This plate ties a steam chamber to its door, hinge and lock. Dimensions are from the chamber axis, seen from the front.

- Mouth ring: 400 mm seat, with a 430 mm shoulder in front.
- Hinge lugs: tenons 40 x 20 mm at x −243, z ±126. Their pins, at x −263, each pull forwards with 7.9 kN.
- Lock arms, 20 mm thick, sweep x 220 to 277 at z ±126. Their lugs stand behind the plate at x 229; each pair presses forwards with 9.1 kN.
- M6 screws: base, from the front, at x −223, −93, 97, 217, z −229; motor bracket, from behind, at x 182, 262, z 183.
- Door switch M12 x 1 at (197, −180), drain valve M16 x 1.5 at (252, −200), earth screw M4 at (137, −200).
- Control column: M4 screws into the right edge, x 311, at z −200, 0, 200.

Room: x from −281, z ±248. About 105 °C, damp. 600 a year.

The hinge sets the thickness. Its pin pulls 107 mm outside the edge of the ring's hole, so 7.9 kN makes 845 N m. If a 200 mm strip shares that, 15 mm of plate sees 113 MPa; 10 mm would see 254 MPa, above the yield of 304. The strip width is an assumption, so the pressure test must confirm it.

I use stainless 304 because it welds to the ring and lugs and stands the damp. The ring's shoulder bears on the front face and the lock lugs on the back, so those welds are not pulled apart.

The outline, the 400.6 mm hole, the tenon slots and the 61 x 22 mm arm slots are laser-cut. Cut holes are too rough for threads, so the small holes are drilled in a jig, and the threaded ones tapped. The M4 threads in the edge have 5.5 mm of metal on either side. The rim is broken 0.3 mm for safe handling.

CAD program (build123d, mm):

```python
"""Front plate. The chamber axis lies at x = -77, z = 290; y runs from the front face to the rear."""

from build123d import *

BOTTOM = 40
TOP = 540
MID = (BOTTOM + TOP) / 2
SHEET = 2
EDGE_BREAK = 0.3
XC = -77
RING_SEAT = 200
PLATE_T, PLATE_X, PLATE_Z = 15, (-357, 234), (42, 537)
BEAM_GAP = 22
LUG_T = 20
LEVELS = (MID - 126, MID + 126)
HINGE = (-340, -72)
TENON = (0, 40)
PIVOT = (152, 40)
SHELF = LEVELS[1] + 27
SHELF_T = 5
DOOR_SWITCH = (120, 110)
DRAIN = (175, 90)
X = Vector(1, 0, 0)
Y = Vector(0, 1, 0)
CUT = Mode.SUBTRACT
UP = (Align.CENTER, Align.CENTER, Align.MIN)


def seat(at, way, x=None):
    return Plane(at, x_dir=x, z_dir=way).location


PLATE_SCREWS = [(x, 0, 61) for x in (-300, -170, 20, 140)]
BRACKET_SCREWS = [(x, PLATE_T + SHELF_T, SHELF + 30) for x in (105, 185)]
COLUMN_SCREWS = [(PLATE_X[1] + SHEET, PLATE_T / 2, z) for z in (90, MID, 490)]
VESSEL_EARTH = (60, PLATE_T, 90)


def across(axis, at):
    return Plane.YZ.offset(at) if axis == X else Plane.XZ.offset(-at) if axis == Y else Plane.XY.offset(at)


def outline(points, plane=Plane.XY):
    """A polygon; a third number rounds that corner."""
    with BuildSketch(plane) as s:
        Polygon(*[p[:2] for p in points], align=None)
        for u, v, r in (p for p in points if len(p) > 2 and p[2]):
            fillet(s.vertices().sort_by_distance((u, v, 0))[0], r)
    return s.sketch


def plate(axis, points, span, mode=Mode.ADD):
    extrude(outline(points, across(axis, span[0])), span[1] - span[0], dir=axis, mode=mode)


def oblong(u, v, w, h, r=0):
    return [(u + a * w / 2, v + b * h / 2, r) for a, b in ((-1, -1), (1, -1), (1, 1), (-1, 1))]


def rods(places, way, d, length, mode=Mode.ADD, end=None):
    with Locations(*[seat(p, way) for p in places]):
        Cone(d / 2, end / 2, length, align=UP, mode=mode) if end else Cylinder(d / 2, length, align=UP, mode=mode)


def holes(places, way, d, depth, end=None):
    rods(places, way, d, depth, CUT, end)


def blind_taps(places, way, d, pitch, depth):
    core, drilled = round(d - pitch, 1), depth + 2 * pitch
    holes(places, way, d, depth)
    holes(places, way, core, drilled)
    holes([Vector(p) + way * drilled for p in places], way, core, 0.3 * core, 0.01)


def break_edges(part, t):
    """Chamfers the cut edges of a sheet on both sides."""
    cut = part.faces().filter_by(lambda f: any(abs(e.length - t) < 0.001 for e in f.edges().filter_by(GeomType.LINE)))
    skin = (part.faces() - cut).edges()
    chamfer([e for e in cut.edges() if e in skin], EDGE_BREAK)


deburred = True

through = (0, PLATE_T)
with BuildPart() as p:
    plate(Y, oblong(sum(PLATE_X) / 2, sum(PLATE_Z) / 2, PLATE_X[1] - PLATE_X[0], PLATE_Z[1] - PLATE_Z[0], 4), through)
    if deburred:
        break_edges(p.part, PLATE_T)
    holes([(XC, 0, MID)], Y, 2 * RING_SEAT + 0.6, PLATE_T)
    for z in LEVELS:
        plate(Y, oblong(HINGE[0] + sum(TENON) / 2, z, TENON[1] - TENON[0] + 0.5, LUG_T + 0.5), through, CUT)
        plate(Y, oblong(PIVOT[0] + 19.5, z, 61, BEAM_GAP), through, CUT)
    holes(PLATE_SCREWS, Y, 7, PLATE_T)
    holes(BRACKET_SCREWS, -Y, 6, SHELF_T + PLATE_T)
    holes([VESSEL_EARTH], -Y, 4, PLATE_T)
    for (x, z), d in ((DOOR_SWITCH, 12), (DRAIN, 16)):
        holes([(x, 0, z)], Y, d, PLATE_T)
    blind_taps([Vector(s) - X * SHEET for s in COLUMN_SCREWS], -X, 4, 0.7, 8)

result = p.part
```
